A long steering handle is bolted to the front of a lifting beam at two points. This is the fixed half of one joint.

- It stands out from a vertical steel base, 60 mm wide and 100 mm high, and is fixed to it for good.
- The handle ends in an upright plate, 52 mm deep, 100 mm high and 6 mm thick, that lies flat against this part.
- Two M10 bolts pass through both, one above the other, 70 mm apart about mid-height. Their line is 34 mm in front of the base.
- A 300 N hand at the handle's far end, with the handle's weight, brings 190 N·m in the vertical plane.
- Steering sideways brings about 90 N·m across the part's flat face.

The yearly number is 200.

Sideways steering decides the thickness, since it bends the plate across its thin direction. The weakest section runs through the two 11 mm holes, with 78 mm left of 100. At 8 mm its modulus is 78 x 8² / 6 = 832 mm³, and 90 N·m gives 108 MPa, under half the yield of S235. At 6 mm it would be 192 MPa, too close.

In the vertical plane the full 100 mm height works, and 190 N·m gives about 14 MPa at the base.

The plate is 56 mm deep: 34 mm from bolts to base, and 22 mm beyond the bolts. The handle's plate reaches 26 mm back from the bolts, so it stays 8 mm clear of the base, and the weld has its room in that gap. The 11 mm holes allow for two welded parts that never line up exactly. Outline and holes are laser-cut in one go.

The part in CadQuery (millimetres):

```python
"""Handle lug, drawn lying flat: the origin is midway between the bolts, the base is at X = 34, and Y is the height."""

import cadquery as cq

BOTH = (-1, 1)

BEAM = (100, 100, 5, 8)
BEAM_FACE = -BEAM[0] / 2
HANDLE_BASE = (60, 100, 6)
HANDLE_LUG = (56, 100, 8)
HANDLE_BOLT_Y, HANDLE_BOLT_PITCH = -90, 70

reach = BEAM_FACE - HANDLE_BASE[2] - HANDLE_BOLT_Y

result = (
    cq.Workplane("XY")
    .center(reach - HANDLE_LUG[0] / 2, 0)
    .rect(HANDLE_LUG[0], HANDLE_LUG[1])
    .extrude(HANDLE_LUG[2])
    .edges("|Z")
    .fillet(4)
    .faces(">Z")
    .workplane(origin=(0, 0, 0))
    .pushPoints([(0, s * HANDLE_BOLT_PITCH / 2) for s in BOTH])
    .hole(11)
)
```
